The right upper arm rests in a stiff cuff; what touches the skin is yours. Distances run along the arm from the shoulder joint's axis, angles round the arm from its top, going down the outer side.

The surface you line is a closed curve: a 28 mm flat on the outer side, corners of 43 mm radius above and below it, straights of 6 mm at top and bottom, and a half round of 57 mm radius on the inner side. On the outer side an aluminium cradle begins at 96 mm. It has four countersunk screw heads, 104 and 136 mm along, 8 mm to each side of the flat's middle. It runs on under the arm, and reaches 238 mm at most. All of it must be covered. Beyond the cradle's edges you are backed by the cuff's plastic shell, whose inside lies 3 mm further out. It goes round from 40 to 230 degrees, and under the arm it runs from 161 to 250 mm; the rest of the round is closed by straps alone.

The arm presses down with 70 N. Stay between 85 and 290 mm. The liner is taken out for washing and put back by the wearer. 500 a year.

Metal under a loaded arm needs padding that breathes and survives washing, so this is 5 mm of cloth-faced foam. Under the arm it is 120 mm long, but the shell backs only some 90 mm of that, and the rest is a soft lip toward the elbow. With some 90 mm of width carrying, 70 N gives about 8.6 kPa on average, still a soft seat. Over the cradle, which stands 3 mm proud of the shell, the pressure is higher.

The liner is one piece, cut on a steel-rule die and formed hot to the cuff's section. It wraps almost right round and leaves a 2 mm slit on top, where it opens to come out. Hook and loop hold it to the cradle.

On the outer side, from 45 to 135 degrees, a tongue reaches up to 92 mm. That is 4 mm past the cradle's edge and 12 past the first screws, so no metal meets the skin. Elsewhere the shoulder end stops at 131 to 161 mm.

A window of 52 × 22 mm, shared by both ends at the slit, leaves the top of the arm open. The elbow edge runs on a slant, from 236 to 284 mm.

The model, in CadQuery:

```python
"""Right cuff liner."""

import math
import cadquery as cq

CUFF_R = 61
CUFF_FLAT = 28
CUFF_SIDE = 6
SHELL_T = 2
LINER_T = 5
CRADLE_T = 3
LINER_OFF = -(SHELL_T + LINER_T) / 2 - CRADLE_T
LINER_TONGUE = (45, 135, 92)  # from and to round the arm, and its edge along it; it pads the cradle and its screws
MIDDLE_BAND = (165, 13, 8, 38)


def polar(r, angle, about=(0, 0)):
    return about[0] + r * math.cos(math.radians(angle)), about[1] + r * math.sin(math.radians(angle))


def run(move):
    return move[0] * math.radians(abs(move[1])) if isinstance(move, tuple) else move


def station(path, s, right=0):
    """Place at the length s along a path, moved to its right."""
    (x, y, heading), *moves = path
    for k, move in enumerate(moves):
        length = s if k == len(moves) - 1 else min(s, run(move))
        if isinstance(move, tuple):
            radius = math.copysign(move[0], move[1])
            centre = polar(radius, heading + 90, (x, y))
            heading += math.degrees(length / radius)
            x, y = polar(radius, heading - 90, centre)
        else:
            x, y = polar(length, heading, (x, y))
        s -= length
    return polar(right, heading - 90, (x, y))


def rolled(path, thick, pattern, sheet):
    """A flat pattern (x along the path, y up) cut from a sheet that follows the path."""
    knife = []
    for edge in pattern.outerWire().Edges():
        count = max(int(edge.Length() / 2), 12)
        points = edge.positions([k / count for k in range(count + 1)])
        rails = [
            cq.Edge.makeSpline(
                [cq.Vector(*station(path, p.x, right), p.y) for p in points],
                parameters=list(range(count + 1)),
            )
            for right in (-thick / 2 - 0.05, thick / 2 + 0.05)
        ]
        knife.append(cq.Face.makeRuledSurface(*rails))
    pieces = sheet.val().split(cq.Shell.makeShell(knife)).Solids()
    return cq.Workplane(obj=max(pieces, key=lambda s: s.Volume()))


def cuff_path(off):
    """From the top of the arm down its outer side and round, so far outside the middle of the shell."""
    corner = CUFF_R - CUFF_FLAT / 2
    lap = [(corner + off, 90), CUFF_FLAT, (corner + off, 90), CUFF_SIDE, (CUFF_R + off, 180)]
    return [(CUFF_R + off, -SHELL_T / 2 - corner - CUFF_SIDE / 2, 90), CUFF_SIDE / 2, *lap, CUFF_SIDE / 2]


def cuff_round(off):
    return 2 * math.pi * off + math.pi * (2 * CUFF_R - CUFF_FLAT / 2) + CUFF_FLAT + 2 * CUFF_SIDE


def cuff_block(off, bottom, height):
    """All within the cuff's outline, so far outside the middle of the shell."""
    r, flat = CUFF_R + off, CUFF_FLAT / 2
    high = -SHELL_T / 2 - (CUFF_R - flat)
    low, top = high - CUFF_SIDE, high + r - flat
    return (
        cq.Workplane("XY", origin=(0, 0, bottom))
        .moveTo(r, low)
        .lineTo(r, high)
        .tangentArcPoint((flat, top), relative=False)
        .lineTo(-flat, top)
        .tangentArcPoint((-r, high), relative=False)
        .lineTo(-r, low)
        .threePointArc((0, low - r), (r, low))
        .close()
        .extrude(height)
    )


def cuff_edge(off, skewed, way, start, end):
    """Points along the shoulder edge (way -1) or elbow edge (way 1) of a skewed band, between two angles from the top."""
    middle, down, out, width = skewed
    angles = [start + (end - start) * k / 12 for k in range(13)]
    return [
        (
            cuff_round(off) * a / 360,
            middle - down * math.cos(math.radians(a)) + out * math.sin(math.radians(a)) + way * width / 2,
        )
        for a in angles
    ]


def rounded_into(points, x, side, r):
    """A shoulder edge cut back for a round into the tongue's side at x, with the round's middle and its end on that side.

    The tongue is at the end of the edge (side 1) or at its start (side -1).
    """
    edge = cq.Edge.makeSpline([cq.Vector(*p) for p in points])
    low, high = 0.0, 1.0
    for _ in range(40):
        s = (low + high) / 2
        touch, along = edge.positionAt(s), edge.tangentAt(s)
        if touch.x + r * along.y < x - side * r:
            low = s
        else:
            high = s
    centre = (x - side * r, touch.y - r * along.x)
    middle = polar(r, math.degrees(math.atan2(along.x, side - along.y)), centre)
    start, end = (0, s) if side > 0 else (s, 1)
    kept = edge.positions([start + (end - start) * k / 60 for k in range(61)])
    return [(p.x, p.y) for p in kept], middle, (x, centre[1])


LINER_RIM = (238, 19, 15, 44)  # the liner's elbow edge, as a skewed band


def cuff_liner():
    lap, (start, end, h) = cuff_round(LINER_OFF), LINER_TONGUE
    left, right = lap * start / 360, lap * end / 360
    before, before_mid, before_end = rounded_into(cuff_edge(LINER_OFF, MIDDLE_BAND, -1, 1, start), left, 1, 8)
    after, after_mid, after_end = rounded_into(cuff_edge(LINER_OFF, MIDDLE_BAND, -1, end, 359), right, -1, 8)
    rim = cuff_edge(LINER_OFF, LINER_RIM, 1, 359, 1)
    first, last = before[0][0], after[-1][0]
    # the window on top of the arm
    reach, low, high = 52 / 2, 186 - 22 / 2, 186 + 22 / 2

    outline = (
        cq.Workplane("XY")
        .spline(before)
        .threePointArc(before_mid, before_end)
        .polyline([before_end, (left, h), (right, h), after_end])
        .threePointArc(after_mid, after[0])
        .spline(after)
        .polyline([after[-1], (last, low), (lap - reach, low), (lap - reach, high), (last, high), rim[0]])
        .spline(rim)
        .polyline([rim[-1], (first, high), (reach, high), (reach, low), (first, low), before[0]])
        .wire()
    )
    pattern = cq.Face.makeFromWires(outline.val())
    corners = [v for v in pattern.Vertices() if 2 < v.X < lap - 2 and (v.Y < h + 1 or v.Y > low - 1)]
    return pattern.fillet2D(8, corners)


def make_right_cuff_liner():
    sheet = cuff_block(LINER_OFF + LINER_T / 2, 90, 200).cut(cuff_block(LINER_OFF - LINER_T / 2, 90, 200))
    return rolled(cuff_path(LINER_OFF), LINER_T, cuff_liner(), sheet)


result = make_right_cuff_liner()
```
